In our walking trainer a carriage slides on two upright guide shafts. The foot of each shaft must be tied to the frame tube beside it. Two copies of your piece, facing each other, close round both.

From the shaft's axis:
- Guide shaft: 20 mm diameter, hardened and ground. It ends 24 mm below the middle of the joint.
- Frame tube: 32 mm diameter, painted, parallel, 65 mm to the side.
- The halves meet in the plane through both axes.

The carriage pushes the shaft forward or back with up to 280 N, square to that plane. This also tries to turn the joint round the frame tube with 18 N·m. The joint must be undone to change a shaft, and must not mark it.

Quantity: 400 pieces a year, used indoors.

The shape is one profile carried through 48 mm, so a single milling set-up cuts the outside and both half bores, and their 65 mm spacing comes from the machine. At 400 pieces a year an extrusion die isn't worth buying. 6061 is strong enough and softer than the shaft.

Each half stops 0.5 mm short of the centre plane. The 1 mm gap lets the bolts squeeze both tubes instead of closing on each other. The wall is 5 mm over each bore, and the flanges between are 8.5 mm thick, with 5.5 mm fillets at their roots.

Six M5 holes lie in three pairs: outside the shaft, between the tubes, and outside the frame tube. Four of the bolts flank the frame tube. At 4 kN each and 0.15 friction they could hold 0.15 × 16 kN × 32 mm = 77 N·m. Even if half of that goes to the shaft, twice the 18 N·m remains.

The profile is the same from top and bottom, so one piece serves as either half.

The part in OpenSCAD (millimetres):

```openscad
// Shaft clamp. Half of the clamp that ties a guide shaft (at the origin) to its upright.

$fn = 96;

TUBE_D = 32;
TRACK_X = 390;
SHAFT_D = 20;
SHAFT_X = 325;
CLAMP_H = 48;
CLAMP_WEB = 9;
CLAMP_SPAN = TRACK_X - SHAFT_X;
CLAMP_BOLTS = [for (x = [-21, 29, CLAMP_SPAN + 28], z = [-14, 14]) [x, z]];
CLEAR_M5 = 5.5;
WALL = 5;
CORNER_R = 2;
FILLET_R = 5.5;
SPLIT_Y = 0.5;
eps = 0.01;

module oblong(x0, x1, y0, y1, r = 0) {
    offset(r = r)
        translate([x0 + r, y0 + r])
            square([x1 - x0 - 2 * r, y1 - y0 - 2 * r]);
}

module section() {
    // fillets where the barrels meet the web
    offset(r = -FILLET_R) offset(delta = FILLET_R) {
        oblong(-28, CLAMP_SPAN + 35, -CLAMP_WEB, CLAMP_WEB, CORNER_R);
        circle(d = SHAFT_D + 2 * WALL);
        translate([CLAMP_SPAN, 0])
            circle(d = TUBE_D + 2 * WALL);
    }
}

module half_section() {
    difference() {
        intersection() {
            section();
            oblong(-50, CLAMP_SPAN + 50, SPLIT_Y, TUBE_D);
        }
        circle(d = SHAFT_D);
        translate([CLAMP_SPAN, 0])
            circle(d = TUBE_D);
    }
}

difference() {
    linear_extrude(height = CLAMP_H, center = true)
        half_section();
    for (b = CLAMP_BOLTS)
        translate([b[0], 0, b[1]])
            rotate([-90, 0, 0])
                cylinder(d = CLEAR_M5, h = CLAMP_WEB + eps);
}
```
